A free-standing laboratory stand carries two walking mechanical legs, about 35 kg in all. This part lies on the floor on one side, runs front to back and carries one post.

Datum: the post's axis.
- The post is 40 × 40 mm T-slot rail, slot 8, and stands on the top face.
- A cross rail of the same section passes behind the rear end; its front face is 347 mm behind the datum.
- An outrigger of the same section butts on the outer face at the datum.
- Stock corner brackets join the post and the cross rail to this part. They are 35 mm wide, with one M8 screw in each leg, 23 mm from the corner. The outrigger is bracketed to the post.
- The front end must reach at least 170 mm ahead of the datum, against tipping.
- If the stand tips forward, each front end bears 175 N.
- Staff refix instruments without drilling.
- Dry indoor floor; 20 a year.

Every neighbour is 40 mm slot-8 rail on M8 brackets, so the same rail is the obvious stock. Its slots take a nut at any point, so the part needs no drilled holes and instruments can go anywhere. It is 6063 profile, sawn square at both ends; the rear end butts on the cross rail.

The length is 347 mm back to the cross rail plus 188 mm forward, 535 mm in all. Tipping forward puts 175 N on the front end, 168 mm from the post's face. That is 29 N m on a section modulus of about 5 cm³, or 6 MPa, so the rail's strength never decides its length.

Each slot is 8.2 mm wide at the mouth, with 2.5 mm lips over a 20 mm wide channel that holds the nuts.

The model, in CadQuery:

```python
"""Base rail, drawn upright: its length runs along z, from the front end at z = 0 to the rear. The post's axis crosses it at z = 188."""

import math
import cadquery as cq

RAIL, RAIL_R = 40, 1.5
SLOT_W, SLOT_LIP, SLOT_ROOM, SLOT_WALL, SLOT_FLOOR, SLOT_DEPTH = 8.2, 2.5, 20, 8, 13, 11.5
RAIL_CORE, PORT_AT, PORT_ARM, PORT_W = 13, 15.3, 3.6, 2
RAIL_GROOVES, GROOVE_W, GROOVE_DEPTH = (14.5, 9), 1.2, 0.5
BASE_L = 535


def polar(radius, angle):
    return radius * complex(math.cos(math.radians(angle)), math.sin(math.radians(angle)))


def xy(point):
    return point.real, point.imag


def rail_section():
    """The rail's outline, before its four corners are rounded, and its five hollows."""
    half = RAIL / 2
    right = [complex(x + dx, half - dy) for x in RAIL_GROOVES for dx, dy in ((GROOVE_W / 2, 0), (0, GROOVE_DEPTH), (-GROOVE_W / 2, 0))]
    right += [complex(w / 2, half - depth) for w, depth in ((SLOT_W, 0), (SLOT_W, SLOT_LIP), (SLOT_ROOM, SLOT_LIP), (SLOT_ROOM, SLOT_WALL), (SLOT_FLOOR, SLOT_DEPTH))]
    side = [complex(half, half), *right, *[-p.conjugate() for p in right[::-1]]]
    quarters = [1, 1j, -1, -1j]
    outer = [xy(p * q) for q in quarters for p in side]
    arm = [complex(PORT_ARM, -PORT_W / 2), complex(PORT_ARM, PORT_W / 2), complex(PORT_W / 2, PORT_W / 2)]
    port = [complex(PORT_AT, PORT_AT) + p * q * polar(1, 45) for q in quarters for p in arm]
    core = [xy(complex(RAIL_CORE, RAIL_CORE) / 2 * q) for q in quarters]
    return outer, [core, *[[xy(p * q) for p in port] for q in quarters]]


length = BASE_L

outer, hollows = rail_section()
part = (
    cq.Workplane("XY")
    .polyline(outer)
    .close()
    .extrude(length)
    .edges("|Z")
    .filter(lambda e: min(abs(e.Center().x), abs(e.Center().y)) > RAIL / 2 - 0.01)
    .fillet(RAIL_R)
)
for hollow in hollows:
    part = part.cut(cq.Workplane("XY").polyline(hollow).close().extrude(length))

result = part
```
